On its rear wall a robot vacuum carries two charging contacts and, between them, an infrared receiver. One dark strip covers the receiver and seats the contacts. Heights are from the floor, other sizes from the robot's upright axis, in mm.

1. The strip lies in a recess with round ends, 104.2 long, 13.7 high and 1.4 deep, centred at height 64. The wall there has a radius of 174.1 and leans inward by 1.2°.
2. The receiver looks out through the middle at 38 kHz infrared. It should not be seen.
3. Each contact is a flat plate of 30 x 5, centred 10° to either side of straight back. Its back face is 175.1 from the axis.
4. Each contact has two tabs, 2.4 high and 0.46 thick, that run straight forward into the robot 16 and 45 from the centreline.
5. The station presses on the contacts at every docking.
6. 60,000 needed yearly.

Flat contacts on a round wall need a flat seat, and that shapes this piece. The strip itself is 1.35 mm thick and follows the wall. Under each contact it rises to a flat pad, turned by 10°, whose face is 175.1 mm from the axis. The pad's face is 5.4 mm high, just more than the contact, and backs it along its length against the station's push. Slots of 1.4 x 2.7 mm let the tabs through. At 2.4 mm they would be exactly as high as the tabs, and a tab could jam; the 0.15 mm above and below still keeps each contact on its pad. The tabs' openings in the wall behind are 2.4 mm high, so that wall's designer is asked to raise them to 2.7 mm too.

Dark tinted PC hides the receiver and still passes infrared, so the middle needs no hole.

It is injection moulded in two halves that part along the curved back. The outline leaves about 0.3 mm of gap to the recess at the middle of the long sides; the draft narrows it to about 0.15 mm at the round ends. Each end is also cut to a small flat, which gives the edge gate's vestige room inside the recess.

The model, in CadQuery:

```python
"""Rear window."""

import math
import cadquery as cq

R = 175  # at the rim
RIM_Z = 21
LEAN = 1.2
FINE = 0.6
STRIPE_L, STRIPE_H, STRIPE_Z = 104, 13.5, 64  # dark rear window
CONTACT_X, CONTACT_L, CONTACT_H, CONTACT_T, CONTACT_TILT, CONTACT_R = 30.5, 30, 5, 0.46, 10, 175.1


def rim(z):
    """Radius of the side wall at that height."""
    return R - (z - RIM_Z) * math.tan(math.radians(LEAN))


def band(r0, r1, z0, z1):
    """A ring that follows the side wall, from r0 to r1 outside it."""
    return (
        cq.Workplane("XZ")
        .polyline([(rim(z0) + r0, z0), (rim(z0) + r1, z0), (rim(z1) + r1, z1), (rim(z1) + r0, z1)])
        .close()
        .revolve(360, (0, 0), (0, 1))
    )


def rear():
    """An upright plane inside the rear wall, centred on the stripe: its y is up, its z points outward."""
    return cq.Workplane("XZ", origin=(0, -160, STRIPE_Z))


reach = STRIPE_L / 2 - 0.5  # a flat at each end makes room for the gate
stripe = (
    rear().slot2D(STRIPE_L - 2 * 0.15, STRIPE_H - 2 * 0.15).extrude(20, taper=FINE)
    .intersect(rear().rect(2 * reach, 2 * STRIPE_H).extrude(20, taper=FINE))
)
window = band(-1.35, 0, 50, 76).intersect(stripe)

for i in (-1, 1):
    flat = rear().rect(60, 26).extrude(CONTACT_R - 160).rotate((0, 0, 0), (0, 0, 1), i * CONTACT_TILT)
    seat = (
        rear().center(i * CONTACT_X, 0)
        .slot2D(2 * 12.2 + CONTACT_H + 0.4, CONTACT_H + 0.4)
        .extrude(20)
        .intersect(band(-1, 3, 50, 76))
        .intersect(flat)
    )
    window = window.union(seat)

# Where the contacts' tabs pass through the window, with 0.15 above and below each tab
tab_reach = (CONTACT_L / 2 - CONTACT_T / 2) * math.cos(math.radians(CONTACT_TILT))
tabs = (
    rear()
    .pushPoints([(i * CONTACT_X + j * tab_reach, 0) for i in (-1, 1) for j in (-1, 1)])
    .rect(2 * 0.7, 2 * 1.35)
    .extrude(20)
)
window = window.cut(tabs)

result = window
```
